- Front grille of a service robot's base. Air, a depth camera and a card reader all work through it.
- Datum: floor and centre line. It lies on a flat, black-coated steel front.
- Openings to cover in that front: 170 x 86 centred at 164 high, and 154 x 66 centred at 369.
- M3 nuts in the front: 89 to either side, at 112 and 401 high.
- Fan: 76 bore with a 35 hub, centred at 162.
- Camera lenses: 386 high, within 36 of the centre line. Their window, 148 x 27 x 2, is bonded behind this part, centred at 386.5.
- Card reader: face 56 x 30 in front, body 50 x 24 passing through, centred at 356.
- Free front: from 75 to 410 high.
- Wiped daily, knocked by shoes. 200 a year.

One removable plate can frame all three devices. It is 1.2 mm DC01, laser-cut flat and coated black to match the front behind it. Left square from the laser, its edges could cut a hand that wipes them, so outline, slots and openings are brushed to a 0.3 mm radius before coating. The program draws them square and notes the radius. At 194 x 301 it covers both openings and leaves room for the M3 screws at its corners, in 3.4 holes.

Air passes through two columns of six slots, 75 x 6.5. They give about 5800 mm², against 3570 mm² in the fan's ring, so the grille does not throttle it. The webs are 7.7 between slots and 16 in the middle, which keeps the plate stiff against a shoe.

The camera's opening is 140 wide and 19 high, so the window has a 4 mm bonding rim all round. Its lower edge narrows toward the reader but clears the lenses. The reader's hole is 51 x 25: the body passes and the face covers the edge. Between the two openings 8.5 mm of sheet remains.

The part in CadQuery (millimetres):

```python
"""Vent panel."""

import cadquery as cq

SIDES = (1, -1)
CLEAR = {3: 3.4, 4: 4.5, 5: 5.5, 6: 6.6, 8: 9}  # clearance holes
FRONT = -315
SKIN = 1.2
VENT_HALF, VENT_Z, VENT_TOP, SLOT, SLOT_X, SLOT_Z, SLOT_PITCH = 97, 106, 407, (75, 6.5), 45.5, 164, 14.2
READER = (56, 30)
READER_Z = 356
PEEP_Z = 377
PEEP_TOP = 396
PEEP_HALF = 70
PEEP_LOW_HALF = 33


def facing(y):
    """Sketches in x and z; extrudes toward the front."""
    return cq.Workplane("XZ", origin=(0, y, 0))


def symmetric(points):
    """The right half of an outline, completed by its mirror."""
    return [*points, *((-x, z) for x, z in reversed(points))]


VENT_SCREWS = [(s * 89, z) for z in (VENT_TOP - 6, VENT_Z + 6) for s in SIDES]

slots = (
    facing(FRONT)
    .center(0, SLOT_Z)
    .rarray(2 * SLOT_X, SLOT_PITCH, 2, 6)
    .rect(*SLOT)
    .extrude(SKIN)
    .edges("|Y")
    .fillet(1.5)
)

peep = (
    facing(FRONT)
    .polyline(symmetric([(PEEP_LOW_HALF, PEEP_Z), (PEEP_HALF - 14, PEEP_TOP - 5), (PEEP_HALF, PEEP_TOP - 3), (PEEP_HALF, PEEP_TOP)]))
    .close()
    .extrude(SKIN)
)
peep = peep.edges("|Y").filter(lambda e: abs(e.Center().x) < PEEP_HALF - 10).fillet(8)
peep = peep.edges("|Y").edges(">X or <X").fillet(1)

reader = (
    facing(FRONT)
    .center(0, READER_Z)
    .rect(READER[0] - 5, READER[1] - 5)
    .extrude(SKIN)
    .edges("|Y")
    .fillet(1)
)

# all cut edges are brushed to a 0.3 radius before coating; they are drawn square
panel = (
    facing(FRONT)
    .center(0, (VENT_Z + VENT_TOP) / 2)
    .rect(2 * VENT_HALF, VENT_TOP - VENT_Z)
    .extrude(SKIN)
    .edges("|Y")
    .fillet(3)
    .cut(slots)
    .cut(peep)
    .cut(reader)
    .copyWorkplane(facing(FRONT - SKIN))
    .pushPoints(VENT_SCREWS)
    .hole(CLEAR[3])
)

result = panel
```
